- Seals a plastic cap to the cast housing of a robot joint against coolant splashes (IP54).
- Datum: the centre of the housing's flat rim, which is an oval because the rim cuts a round barrel at 6°. Its half axes are 60.3 × 60 mm outside and 55.8 × 55.5 mm inside.
- Three M3 screws pass at (53.8, 0) and (−26.9, ±46.3) mm. Round each, the rim widens to a lug of 4.2 mm radius.
- The cap stops 1 mm above the rim, on pads 3.7 mm wide just outside each screw.
- The cap's wall is 2.5 mm thick and flush with the barrel's outside. Round each screw it has a boss of about the lug's size.
- Water may run down the screws.
- The cap comes off for service, and the seal should stay in place.
- One per arm, 500 a year.

The stops fix a 1 mm gap, and three small screws give little force, so the seal must be soft. Closed-cell foam, 1.5 mm thick, is squeezed by a third. It is cut flat from sheet on a steel-rule die, and its adhesive side keeps it on the housing when the cap comes off.

Along the rim the strip is 4.3 mm wide, set back 0.2 mm from the outside. At each screw it swells into a rounded ear with a notch 4.1 mm wide, open outward. The foam thus passes on the inner side of the screw, and water that follows the thread stays outside the seal. The notch also leaves room for the cap's pad.

The ear keeps 3.1 mm of foam behind the notch, of which the lug supports about 2.1 mm. That is the seal's narrowest place, but only just: elsewhere the cap's wall presses on the outer 2.2 to 2.4 mm of the strip.

CAD program (FreeCAD, mm):

```python
"""Elbow gasket."""

import math

import FreeCAD as App
import Part
from FreeCAD import Vector

CLEARANCE = {2: 2.4, 2.5: 2.9, 3: 3.4, 4: 4.5, 5: 5.5, 6: 6.6, 8: 9, 10: 11}
GASKET_T = 1.5  # closed-cell foam, self-adhesive toward the housing

# outside
barrel_r = 60
slant = 6
# cap
cap_screw = 3
cap_screw_r = 53.5
cap_screw_angles = (0, 120, 240)
# housing
wall = 4.5

FILLET_R = 1.5  # between the ears and the inner edge


def polar(r, degrees, z=0):
    return Vector(r * math.cos(math.radians(degrees)), r * math.sin(math.radians(degrees)), z)


def notch_radius():
    """The gasket passes inside each screw, so that the screw's hole lies outside the seal."""
    return CLEARANCE[cap_screw] / 2 + 0.35


stretch, outer, inner = 1 / math.cos(math.radians(slant)), barrel_r - 0.2, barrel_r - wall
spots = [polar(cap_screw_r, angle) for angle in cap_screw_angles]
screws, ear = [Vector(spot.x * stretch, spot.y, 0) for spot in spots], notch_radius() + 3.1


def ear_fillet(screw, degrees, side):
    """The fillet on one side of an ear: its parameter on the inner ellipse, and its ends and middle from ellipse to ear."""
    def touch(t):
        point = Vector(inner * stretch * math.cos(t), inner * math.sin(t), 0)
        normal = Vector(math.cos(t), stretch * math.sin(t), 0).normalize()
        return point, point - normal * FILLET_R

    near = math.radians(degrees)
    far = near + side * 0.3
    for _ in range(60):
        t = (near + far) / 2
        if (touch(t)[1] - screw).Length < ear + FILLET_R:
            near = t
        else:
            far = t
    t = (near + far) / 2
    on_ellipse, center = touch(t)
    on_ear = screw + (center - screw).normalize() * ear
    middle = center + (on_ellipse + on_ear - center * 2).normalize() * FILLET_R
    return t, on_ellipse, middle, on_ear


# inner edge, which runs round the ears
ellipse = Part.Ellipse(Vector(0, 0, 0), inner * stretch, inner)
fillets = [(ear_fillet(screw, angle, -1), ear_fillet(screw, angle, 1)) for screw, angle in zip(screws, cap_screw_angles)]
edges = []
for i, screw in enumerate(screws):
    (_, start, start_middle, ear_start), (t, end, end_middle, ear_end) = fillets[i]
    next_t = fillets[(i + 1) % 3][0][0]
    if next_t < t:
        next_t += 2 * math.pi
    ear_middle = screw - Vector(screw).normalize() * ear
    edges += [
        Part.Arc(start, start_middle, ear_start).toShape(),
        Part.Arc(ear_start, ear_middle, ear_end).toShape(),
        Part.Arc(ear_end, end_middle, end).toShape(),
        Part.ArcOfEllipse(ellipse, t, next_t).toShape(),
    ]
opening = Part.Face(Part.Wire(edges)).extrude(Vector(0, 0, GASKET_T))

# notches for the screws, open to the outside
notches = []
for screw in screws:
    along = Vector(screw).normalize()
    across = Vector(-along.y, along.x, 0) * notch_radius()
    a, b = screw + across, screw - across
    c, d = screw * 1.4 - across, screw * 1.4 + across
    notch = Part.Wire([
        Part.Arc(a, screw - along * notch_radius(), b).toShape(),
        Part.LineSegment(b, c).toShape(),
        Part.LineSegment(c, d).toShape(),
        Part.LineSegment(d, a).toShape(),
    ])
    notches.append(Part.Face(notch).extrude(Vector(0, 0, GASKET_T)))

rim = Part.Wire([Part.Ellipse(Vector(0, 0, 0), outer * stretch, outer).toShape()])
seal = Part.Face(rim).extrude(Vector(0, 0, GASKET_T)).cut([opening] + notches)

result = seal
Part.show(result)
```
